At each end of our robot, one upright part holds the outer ends of the suspension pins and the tops of two shocks. Dimensions are x from the centre line and z from the ground.

- Four pins at x ±36, z 60 and 105. They end in spigots of 6.98 by 2.7 and are held by M5 screws from the far side; these places must be exact.
- Two shock posts with 16 mm feet and M6 screws at x ±40, z 142. Each shock pushes up with 2.1 kN, acting 12.8 outside your face.
- M5 screws at x ±14. At z 70 and 92 they need threads in your part. At z 140 they pass through to a folded tongue, which may sit 1 off.
- A folded skid, 48 wide, passes under the middle; its inner bend ends at z 57.

Stay between z 50 and 155. It gets wet and salted. Yearly need: 300.

Everything bolts to one plane, so a flat plate will do, laser cut from 6061-T6 and painted. The thickness comes from the shocks: 2.1 kN acts 15.2 from the plate's middle, or 32 N m on each half. At the upper pins' holes 38 of that half's width remain. If the whole moment reaches them, the bending stress at 4.76 thick is 223 MPa; at 3.04 it would be 547, above the 276 MPa yield.

The plate is 98 wide at the top, 90 lower down, and runs from z 51 to 151. A notch 50 wide up to z 58 clears the skid's bend.

The four pin holes are reamed to 7 and kept free of paint, since they set the wheels' geometry. Holes of 6.4 at z 70 and 92 take pressed-in M5 nuts. Those at z 140 are 7, to follow the tongue.

CAD program (CadQuery, mm):

```python
"""Shock tower."""

import math
import cadquery as cq

HEAVY = 4.76
CLEAR = {2: 2.4, 3: 3.4, 4: 4.5, 5: 5.5, 6: 6.6}  # clearance holes by thread
CLINCH_HOLE = {3: 4.2, 4: 5.4, 5: 6.4}  # for self-clinching nuts and standoffs
WHEELBASE = 346
TYRE_D = 165
AXLE_Y = WHEELBASE / 2
AXLE_Z = TYRE_D / 2
PIVOT_X = 36
PIVOT_RISE = 22.5
LOWER_Z = AXLE_Z - PIVOT_RISE
UPPER_Z = AXLE_Z + PIVOT_RISE
PIN_L = 70
PIN_SEAT_D = 7
SHOCK_HEAD = (40, 142)
TUB_Z = 50
TONGUE_HALF = 24
TOWER_Y = AXLE_Y + PIN_L / 2
TOWER_FACE = TOWER_Y + HEAVY
TOWER_HALF = 49
TOWER_BOLT_X, SKID_BOLT_Z, BUMPER_BOLT_Z = 14, 70, (92, 140)
FLOAT_HOLE = 7
SIDES = (-1, 1)


def symmetric(plane, thickness, *corners):
    """A plate of which the corners (x, z, radius) are the half at +x."""
    half = [(x, z) for x, z, _ in corners]
    plate = plane.polyline(half + [(-x, z) for x, z in reversed(half)]).close().extrude(thickness)
    for x, z, radius in corners:
        plate = (
            plate.edges("|Y")
            .filter(lambda e: math.hypot(abs(e.Center().x) - x, e.Center().z - z) < 0.01)
            .fillet(radius)
        )
    return plate


PIVOTS = [(s * PIVOT_X, z) for s in SIDES for z in (LOWER_Z, UPPER_Z)]


def make_shock_tower():
    face = cq.Workplane("XZ", origin=(0, TOWER_FACE, 0))
    tower = symmetric(
        face,
        HEAVY,
        (TONGUE_HALF + 1, TUB_Z + 8, 2),
        (TONGUE_HALF + 3, TUB_Z + 1, 2),
        (TOWER_HALF - 4, TUB_Z + 1, 8),
        (TOWER_HALF - 4, 118, 20),
        (TOWER_HALF, 130, 20),
        (TOWER_HALF, 151, 9),
    )
    holes = face.pushPoints(PIVOTS).circle(PIN_SEAT_D / 2).extrude(HEAVY, combine=False)
    tower = tower.cut(holes)
    for (x, z), diameter in (((TOWER_BOLT_X, BUMPER_BOLT_Z[1]), FLOAT_HOLE), (SHOCK_HEAD, CLEAR[6])):
        holes = face.pushPoints([(-x, z), (x, z)]).circle(diameter / 2).extrude(HEAVY, combine=False)
        tower = tower.cut(holes)
    bolts = [(s * TOWER_BOLT_X, z) for s in SIDES for z in (SKID_BOLT_Z, BUMPER_BOLT_Z[0])]
    holes = face.pushPoints(bolts).circle(CLINCH_HOLE[5] / 2).extrude(HEAVY, combine=False)
    return tower.cut(holes)


result = make_shock_tower()
```
